- Seals the screw cap of a 16 L pesticide tank that flies, tilts and sloshes.
- The cap's flat underside sits in a 92.8 mm round recess; the gasket must stay there when the cap comes off.
- The tank's neck has a 64 mm opening. Round it a strainer's rim lies flush, out to 70 mm, and the neck's own flat face runs from there to 80 mm.
- Screwed down by hand, the cap leaves 2.7 mm between its underside and the neck.
- A vent valve in the middle of the cap must stay open to the tank.
- Pressure: the liquid's own head, a few kPa.
- Opened many times a day with gloves on; pesticide and fertiliser.
- 2,400 a year, plus spares.

Hand torque has to close this joint on a moulded face that won't be quite flat, so the seal must be soft. I choose closed-cell EPDM sponge: it gives under little force, doesn't soak up liquid and stands up to water-based chemicals.

It is a flat ring, die-cut from 4 mm sheet. Closed to 2.7 mm it is squeezed by 1.3 mm, about a third, which leaves it something to take up unevenness with.

The outside is 93.6 mm, 0.8 mm over the recess, so it stays in the cap without glue and can be pulled out for replacement. The inside is 64 mm, level with the opening. The ring thus covers the strainer's rim and the whole 5 mm width of the neck's own face, where the seal is made, and leaves the vent clear.

The part in build123d (millimetres):

```python
"""Cap gasket. Closed-cell EPDM sponge, soft enough to be squeezed by hand."""

from build123d import *

Z = Vector(0, 0, 1)
CUT = Mode.SUBTRACT
SOFT_FIT = 0.8
NECK_BORE = 64
GASKET = 4
THREAD_HIGH = 2.2
CAP_BORE = 97.2


def rod(start, along, d, length, mode=Mode.ADD):
    add(Solid.make_cylinder(d / 2, length, Plane(start, z_dir=along)), mode=mode)


def tube(d, wall, start, end, along=Z):
    rod(along * start, along, d, end - start)
    rod(along * start, along, d - 2 * wall, end - start, CUT)


CAP_CORE = CAP_BORE - 2 * THREAD_HIGH

with BuildPart() as part:
    tube(CAP_CORE + SOFT_FIT, (CAP_CORE + SOFT_FIT - NECK_BORE) / 2, 0, GASKET)

result = part.part
```
